Design the rear arm of a rental quadcopter: it carries a motor and is the part that crashes break. Each craft has a left and a right one, mirror images in place, so 4,000 a year. Cost matters a great deal.

Datum: motor axis, x outward along the arm, y sideways.

- Motor: four M3 on a 16 mm circle, at 45° to the arm; its shaft clip needs a 6 mm hole.
- Two flat plates clamp the arm from x = −95 inward, with M3 screws at (−99.9, 7.2) and (−104.8, −5.3).
- A board screw's head, 5.7 mm across, hangs at (−112, −1.6). The arm must slide outward past it.
- The opposite arm's root meets this one on a line from (−128, 3) to (−118, 14).
- A soft foot snaps over the tip and hooks into its sides near x = 0.

Loads at the motor: 16 N up; a knock of 36 N across with 34 N along.

Breakage and price point to a flat part from cheap sheet: phenolic laminate, 5 mm thick, drilled and routed. With every hole straight through, the same arm turned over serves the other side.

The shank widens from 13.4 mm behind the motor to 17.6 mm at the clamp, following the moment. There, thrust gives 6 × 16 × 95 / (17.6 × 5²) = 21 MPa, about a fifth of the laminate's strength. The tip rises some 3.6 mm. At 4 mm thick that would nearly double, as (5/4)³ = 1.95. Carbon would be about seven times stiffer, but too dear for a part that gets broken.

The root has a 6.4 mm slot, open inward, that clears the screw head by 0.35 mm a side and lets the arm slide out. Its inner edge follows the centre line, to pass blows to the other arm.

Notches 1.5 mm deep on both sides of the motor pad take the foot's hooks. A small slot is cut in the tip.

CAD program (OpenSCAD, mm):

```openscad
// Rear arm.

$fn = 96;

ARM_T = 5;
M3_CLEAR = 3.2;
HEAD_ROOM = 6.4;  // round the head of an M3 button screw
OUTSIDE_R = 0.5;
INSIDE_R = 1.1;
STACK_Y = 22;
STACK_PITCHES = [30.5, 20];  // flight controller standard, M3
POST_X = 18;
POST_PITCH = 60;
REAR_POST = [POST_X, STACK_Y - POST_PITCH / 2];
REAR_NUT = [23, 4.5];
MOTOR_X = 95.4;
MOTOR_Y = 71.5;
REAR_SWEEP = 43.5;
MOTOR_CIRCLE = 16;  // 22xx motor base: four M3 on a circle of 16
MOTOR_BORE = 6;
NECK_X = -14;
NECK_HALF = 6.7;
SHANK_TAPER = 1.5;
MOTOR_PAD_HALF = 10.5;
NOTCH_HALF = 9;
MOTOR_PAD_SIDE = [
    [NECK_X, NECK_HALF], [-9.7, MOTOR_PAD_HALF], [-3.6, MOTOR_PAD_HALF],
    [-2.2, NOTCH_HALF], [1.6, NOTCH_HALF], [3, MOTOR_PAD_HALF]
];
ARM_TIP = [[10, -MOTOR_PAD_HALF], [19.8, 5.6], [14.6, MOTOR_PAD_HALF]];
TIP_SLOT_AT = [9.7, 1.4];
TIP_SLOT_L = 8.8;
TIP_SLOT_W = 2.6;
TIP_SLOT_ANGLE = 59;
BUTT = 0.05;  // left and right roots meet on the centre line
REAR_ROOT = [
    [29.3, 5.2], [26.8, 7.8], [21, 11.5], [15.5, 16.5], [12, 13],
    [2.5, 17], [BUTT, 14.5], [BUTT, -1], [15, -13.3]
];
REAR_SHANK_ENDS = [-97, -93];
ROOT_BLEND = 15;
ROOT_FORK_L = 30;

function reverse(list) = [for (i = [len(list) - 1 : -1 : 0]) list[i]];
function xy(p) = [p[0], p[1]];

// The arc that rounds a corner, as points
function corner_arc(before, corner, after, outside, inside) =
    let (
        p = xy(corner),
        d = (p - xy(before)) / norm(p - xy(before)),
        e = xy(after) - p,
        turn = atan2(cross(d, e), d * e),
        side = sign(turn),
        r = len(corner) > 2 ? corner[2] : turn > 0 ? outside : inside,
        centre = p - d * r * tan(abs(turn) / 2) + side * r * [-d[1], d[0]],
        start = atan2(d[1], d[0]) - side * 90,
        steps = max(1, ceil($fn * abs(turn) / 360))
    )
    [for (i = [0 : steps]) let (a = start + turn * i / steps) centre + r * [cos(a), sin(a)]];

// A counterclockwise polygon with its convex corners rounded to outside and its concave ones to inside;
// a corner's third number is its own radius.
module outline(points, outside, inside) {
    n = len(points);
    polygon([
        for (i = [0 : n - 1])
            each corner_arc(points[(i + n - 1) % n], points[i], points[(i + 1) % n], outside, inside)
    ]);
}

// A point of the body's right side in the coordinates of the rear arm.
function on_arm(point) =
    let (x = point[0] - MOTOR_X, y = -point[1] - MOTOR_Y)
    [x * cos(REAR_SWEEP) + y * sin(REAR_SWEEP), y * cos(REAR_SWEEP) - x * sin(REAR_SWEEP)];

function shank(x, side) = [x, side * (NECK_HALF + (NECK_X - x) * tan(SHANK_TAPER))];

// A slot along x between two centres
module slot(x1, x2, width) {
    hull()
        for (x = [x1, x2])
            translate([x, 0])
                circle(d = width);
}

arm_tip = concat([for (p = MOTOR_PAD_SIDE) [p[0], -p[1]]], ARM_TIP, reverse(MOTOR_PAD_SIDE));
root = concat(
    [shank(REAR_SHANK_ENDS[1], 1)],
    [for (p = reverse(REAR_ROOT)) on_arm(p)],
    [concat(shank(REAR_SHANK_ENDS[0], -1), ROOT_BLEND)]
);
screws = [REAR_POST, REAR_NUT];
stack = on_arm([STACK_PITCHES[0] / 2, STACK_Y - STACK_PITCHES[0] / 2]);

linear_extrude(ARM_T)
    difference() {
        outline(concat(arm_tip, root), OUTSIDE_R, INSIDE_R);

        // The fork lets the arm slide out past the heads of the stack screws
        translate(stack)
            slot(-ROOT_FORK_L, 0, HEAD_ROOM);

        translate(TIP_SLOT_AT)
            rotate(TIP_SLOT_ANGLE)
                slot(-(TIP_SLOT_L - TIP_SLOT_W) / 2, (TIP_SLOT_L - TIP_SLOT_W) / 2, TIP_SLOT_W);

        circle(d = MOTOR_BORE);
        for (a = [45 : 90 : 315])
            rotate(a)
                translate([MOTOR_CIRCLE / 2, 0])
                    circle(d = M3_CLEAR);

        for (p = screws)
            translate(on_arm(p))
                circle(d = M3_CLEAR);
    }
```
